- An idler for a toothed belt turns on two ball bearings on a fixed M5 screw. This part carries the bearings at the right height over a plate.
- Datum: the plate's top. The lower bearing's underside is at 16.
- That bearing has a 5 bore; its inner ring is 8.5 across, and only this ring may be touched.
- The idler's underside turns at 13 above the plate. Its opening round the bearing is 13.6 wide.
- The screw passes a slot in the plate, 6 wide and 12 long, in which the idler is shifted to tension the belt.
- The belt pulls sideways with up to 150 N, 19.5 above the plate.
- 60 needed a year.

The spacer is a stepped sleeve, turned and drilled from 6061 bar and then faced to its length of 16, which sets the belt's height.

The foot is 14 across. It bridges the 6 mm slot with 4 mm on each side and gives the idler a base: 150 N x 19.5 mm = 2.9 N·m, which the screw holds over 6.3 mm, where the foot's rim crosses the slot's edge, with about 460 N.

The top 4 mm are turned down to 8, so they touch the inner ring only and stand free in the idler's opening. The shoulder lies at 12, 1 mm under the turning idler.

This nose is the weakest section. With a 5.2 bore it has 29 mm², so 3 kN of screw force gives about 100 MPa, which 6061-T6 bears. The M5 should not be tightened to its own limit.

The model, in FreeCAD:

```python
"""Sort idler spacer."""

import FreeCAD as App
import Part
from FreeCAD import Vector

T = 1.5
TUBE = 40
DECK_W = -28
SLOPE_RAIL_W = DECK_W - T - 1.5 * TUBE
SPACER_D = 14
SPACER_BORE = 5.2
SORT_PLATE_W, PLATE = SLOPE_RAIL_W + TUBE / 2, 8
SORT_TOP = SORT_PLATE_W + PLATE
SORT_ROD_W = -42
IDLER_TOP = SORT_ROD_W + 6.5


def turned(profile):
    """A body of revolution about z, from (radius, z) points."""
    points = [Vector(r, 0, z) for r, z in profile]
    face = Part.Face(Part.makePolygon(points + points[:1]))
    return face.revolve(Vector(0, 0, 0), Vector(0, 0, 1), 360)


length = IDLER_TOP - 10 - SORT_TOP

bore, rim = SPACER_BORE / 2, SPACER_D / 2
spacer = turned([(bore, 0), (rim, 0), (rim, length - 4.5), (rim - 0.5, length - 4), (4, length - 4), (4, length), (bore, length)])  # bears on the inner ring only

result = spacer
Part.show(result)
```
